The drive motor of a robot's carriage stands under a sheet-metal hood that is still open at the rear. The opening is 222 mm wide between two side plates, which end 45 mm above the carriage's deck, and runs from the deck up to the hood's folded edge, 424.5 mm higher. In the deck, 15 mm behind the line of that edge, are two M6 threads, 20 and 170 mm from the left side plate as seen from the front; motor and gearbox stay 50 mm clear of the opening. It has to keep out spatter and stray hands, bears no other load, and must let the finished hood be unscrewed from outside. One for each cell makes 100 a year.

This is a closing wall, so stiffness in handling and clean welding decide it. S235 sheet of 2 mm is enough for both over 222 by 424.5 mm.

One bend at the bottom turns the sheet outwards into a foot, which ends 25 mm behind the middle of the wall. Turned inwards, it would put the screws under the hood, out of reach. The two 6.6 mm holes sit 15 mm from the wall's middle. The head of an M6 is 10 mm across, so it clears the bend, and 6.7 mm of metal is left behind each hole.

The wall meets the hood's folded edge end to end, and its sides fit between the side plates, where it is welded. It is as wide as the opening, without play, so the side plates are set against it last. Laser cutting and a single bend need no tooling. The edges along both sides, those of the foot's end and the outer one at the top are broken by 0.4 mm.

The part in FreeCAD (millimetres):

```python
"""Hood back, drawn where it stands in the cell: the deck is at z = 265.5, the middle of the wall at y = 555 with the rear towards +Y, and the inner face of the left side plate at x = -20."""

import math
import FreeCAD as App
import Part
from FreeCAD import Vector

CLEAR = {3: 3.4, 4: 4.5, 5: 5.5, 6: 6.6, 8: 9, 10: 11, 12: 13.5, 16: 17.5}
EDGE_BREAK = 0.4

BEAM = (200, 150, 8)
SLEEPER = (100, 40, 4)
BED_TOP = SLEEPER[1] + BEAM[1]
BLOCK_HIGH = 42
FACING, PAD_T = 0.5, 9.5
RAIL_SEAT = BED_TOP + PAD_T
CARRIAGE_T = 25 - 2 * FACING
DECK_TOP = RAIL_SEAT + BLOCK_HIGH + CARRIAGE_T
HOOD_X, HOOD_Y, HOOD_TOP = (-22, 204), (245, 555), 720
HOOD_SCREWS = [(x, HOOD_Y[1] + 15) for x in (0, 150)]

start, end = HOOD_X[0] + 2, HOOD_X[1] - 2
t = 2
bend_radius = t

front, rear = HOOD_Y[1] - t / 2, HOOD_Y[1] + t / 2
lip = HOOD_Y[1] + 25
top = HOOD_TOP - 30
bend_y, bend_z = rear + bend_radius, DECK_TOP + t + bend_radius


def point(y, z):
    return Vector(start, y, z)


def on_bend(r):
    """The middle of the bend's arc of radius r."""
    return point(bend_y - r * math.sqrt(0.5), bend_z - r * math.sqrt(0.5))


# A bent section of one thickness, extruded along its bend
section = Part.Wire([
    Part.makeLine(point(front, top), point(front, bend_z)),
    Part.Arc(point(front, bend_z), on_bend(bend_radius + t), point(bend_y, DECK_TOP)).toShape(),
    Part.makeLine(point(bend_y, DECK_TOP), point(lip, DECK_TOP)),
    Part.makeLine(point(lip, DECK_TOP), point(lip, DECK_TOP + t)),
    Part.makeLine(point(lip, DECK_TOP + t), point(bend_y, DECK_TOP + t)),
    Part.Arc(point(bend_y, DECK_TOP + t), on_bend(bend_radius), point(rear, bend_z)).toShape(),
    Part.makeLine(point(rear, bend_z), point(rear, top)),
    Part.makeLine(point(rear, top), point(front, top)),
])
back = Part.Face(section).extrude(Vector(end - start, 0, 0))


def is_broken(edge):
    """The edges round both ends, along the lip, and along the rear of the wall's top."""
    c = edge.CenterOfMass
    at_end = min(abs(c.x - start), abs(c.x - end)) < 0.01
    at_lip = abs(c.y - lip) < 0.01
    at_top = abs(c.y - rear) < 0.01 and abs(c.z - top) < 0.01
    return at_end or at_lip or at_top


back = back.makeChamfer(EDGE_BREAK, [edge for edge in back.Edges if is_broken(edge)])

for x, y in HOOD_SCREWS:
    back = back.cut(Part.makeCylinder(CLEAR[6] / 2, 4, Vector(x, y, DECK_TOP - 1)))

result = back
Part.show(result)
```
